A gear motor closes each digit of a prosthetic hand through this worm, which must hold the grip when the current stops and must be turnable by hand from its front end. It drives a bronze wheel of 30 teeth, module 0.6, cut for a right-hand worm with a pressure angle of 20°, whose axis is 13.2 mm away, takes 289 N of thrust either way and runs in a 10 mm bore; along the worm, from the wheel's axis, flanged bronze bushes face it at -13.2 and +5.7, and the front one guides a 3 mm journal as far as 9.5. The motor's 3 mm shaft has a flat and reaches in from behind to -6, a 2.7 mm hole in the housing gives access at -9.5, and forty worms are needed a year.

Holding the grip asks for a small lead angle. With one start on 8.4 mm it is atan(0.6 / 8.4) = 4.1°, so friction of about 0.07 is enough to lock it. I turn thread and journal in one chucking from 16MnCr5, then case-harden and polish the thread and grind the journal, because a rough flank would wear the bronze wheel.

The thread is 9.6 mm over its crests, 0.2 mm clear of the bore all round. Behind it a 6.8 mm hub takes the motor's shaft in a bore 8 mm deep, with an M2 set screw on the flat, under the access hole. Both ends of the hub bear on the bushes' flanges: 289 N on 25 mm² is 12 MPa, so the motor's own bearings carry no thrust. A 1.5 mm hex socket in the journal's end lets a key wind the digit open.

CAD program (CadQuery, mm):

```python
"""Finger worm."""

import cadquery as cq
from math import cos, pi, radians, tan

LEAD_IN = 0.3
M, D, SHAFT, HUB, KEY = 0.6, 8.4, 3, 6.8, 1.5
WALL, END, SET_X = -14, 6.5, -9.5
BUSH_FLANGE = 0.8
BUSH_L = 3
WORM_BORE_L = 8
WORM_KEY_L = 2
HUB_CHAMFER = 0.2

back, front = WALL + BUSH_FLANGE + 0.05, END - BUSH_FLANGE - 0.05
top = END + BUSH_L
hub, tip, journal = HUB / 2, D / 2 + M, (SHAFT - 0.01) / 2

# (radius, z) corners of the half section
worm_section = [
    (0, back),
    (hub - HUB_CHAMFER, back),
    (hub, back + HUB_CHAMFER),
    (hub, -front),
    (tip, 1 - front),
    (tip, front - 1.4),
    (hub, front - 0.4),
    (hub, front),
    (journal, front),
    (journal, top - LEAD_IN),
    (journal - LEAD_IN, top),
    (0, top),
]
part = cq.Workplane("XZ").polyline(worm_section).close().revolve(360, (0, 0, 0), (0, 1, 0))

# Thread: one turn of the groove, repeated along the worm
lead, slope, root, out = pi * M, tan(radians(20)), D / 2 - 1.2 * M, D / 2 + 1.15 * M
gap = [(r, side * (lead / 4 + (r - D / 2) * slope)) for r, side in ((root, -1), (out, -1), (out, 1), (root, 1))]
helix = cq.Wire.makeHelix(lead, lead, D / 2)
groove = cq.Workplane("XZ").polyline(gap).close().sweep(helix, isFrenet=True)
groove = groove.rotate((0, 0, 0), (0, 0, 1), 90)
for k in range(-4, 4):
    part = part.cut(groove.translate((0, 0, (k + 0.25) * lead)))

# Motor shaft bore and the set screw hole across the hub
part = part.faces("<Z").workplane().hole(SHAFT + 0.02, WORM_BORE_L)
part = part.faces("<Z").workplane().hole(SHAFT - 0.2, WORM_BORE_L + 1)
part = part.cut(cq.Workplane("YZ", origin=(0, 0, SET_X)).circle(1).extrude(HUB, both=True))

# Hex key socket in the journal, KEY across flats
socket = cq.Workplane("XY", origin=(0, 0, top))
part = part.cut(socket.polygon(6, KEY / cos(pi / 6)).extrude(-WORM_KEY_L))
part = part.cut(socket.circle((KEY - 0.1) / 2).extrude(-(WORM_KEY_L + 0.5)))

result = part
```
